One foot of a floor-mounted robot has to offer a level M16 bolt for the plant's light equipment. Take the M24 floor bolt in that foot as datum; the part lies on the foot's flat top, under that bolt's head, and the hole in the foot is 30 mm. Seen from outside the base, a tapped M20 hole lies 31 mm to the right of the datum along the base's side and 36 mm farther in. The M16 bolt's axis is 76 mm above the foot and 19 mm along the side the other way, and its head bears on a face 100 mm outward of the datum. Allow for 500 N in any direction at the M16 bolt. The area is hosed down, and 1,000 are needed a year.

A level bolt above a flat foot asks for an angle, so I cut 6.35 mm S235 plate by laser and fold it once, with an 8 mm inside radius. It is tumbled and painted.

The foot is 80 mm wide and 158 mm long. It has a 30 mm hole for the floor bolt and a 22 mm hole for the M20 screw; with two bolts it cannot turn. The upright is 136 mm high, with a 17.5 mm hole for the M16 bolt.

That bolt sits near one edge of the foot, so the upright has a wing that reaches 62 mm past it. The wing starts 19 mm up, above the end of the bend at 14.35 mm, so that only a straight 80 mm strip is folded. Pushed outward, the strip sees 500 × 76 / (80 × 6.35² / 6) = 71 MPa, under a third of the yield point.

CAD program (FreeCAD, mm):

```python
"""Foot bracket.

Seen from outside the base, X runs to the right along its side, Y inward from the face under the M16 bolt's head,
and Z up from the top of the base's foot. The floor bolt, the datum, stands at X 260, Y 100.
"""

import FreeCAD as App
import Part
from FreeCAD import Vector


def corners(x, y):
    return [(x, y), (-x, y), (-x, -y), (x, -y)]


CLEAR = {4: 4.5, 5: 5.5, 6: 6.6, 8: 9, 10: 11, 12: 13.5, 16: 17.5, 20: 22}
FOOT_HALF = 360
ANCHORS = corners(260, 260)  # M24 floor bolts, from the middle of the base; the third is the datum
ANCHOR_D = 30
BRACKET_T, BRACKET_H, BRACKET_Y, BRACKET_WING, BRACKET_TOE = 6.35, 136, (-312, -232), -170, -202
BRACKET_SCREW = (-224, -291)
BRACKET_BOLT = ((BRACKET_Y[0] + BRACKET_WING) / 2, 76)

radius = 8
span = (-BRACKET_Y[1], -BRACKET_Y[0])
foot = FOOT_HALF + BRACKET_TOE
upright = [(-BRACKET_Y[0], BRACKET_H), (-BRACKET_WING, BRACKET_H), (-BRACKET_WING, 19), (-BRACKET_Y[1], 19)]
foot_holes = [((-y, x + FOOT_HALF), d) for (x, y), d in ((BRACKET_SCREW, CLEAR[20]), (ANCHORS[2], ANCHOR_D))]
upright_holes = [((-BRACKET_BOLT[0], BRACKET_BOLT[1]), CLEAR[16])]


def plate(points, holes):
    outline = Part.makePolygon([Vector(x, y, 0) for x, y in points + points[:1]])
    solid = Part.Face(outline).extrude(Vector(0, 0, BRACKET_T))
    for (x, y), d in holes:
        solid = solid.cut(Part.makeCylinder(d / 2, BRACKET_T + 2, Vector(x, y, -1)))
    return solid


knee = BRACKET_T + radius
bend_profile = Part.makePolygon([
    Vector(span[0], knee, 0),
    Vector(span[1], knee, 0),
    Vector(span[1], knee, BRACKET_T),
    Vector(span[0], knee, BRACKET_T),
    Vector(span[0], knee, 0),
])
bend = Part.Face(bend_profile).revolve(Vector(span[0], knee, knee), Vector(-1, 0, 0), 90)

inner_edge = [(span[0], knee), (span[1], knee)]
foot_plate = plate(inner_edge + [(span[1], foot), (span[0], foot)], foot_holes)
upright_plate = plate(inner_edge + upright, upright_holes)
upright_plate.Placement = App.Placement(Vector(0, BRACKET_T, 0), App.Rotation(Vector(1, 0, 0), 90))

result = bend.multiFuse([foot_plate, upright_plate]).removeSplitter()
Part.show(result)
```
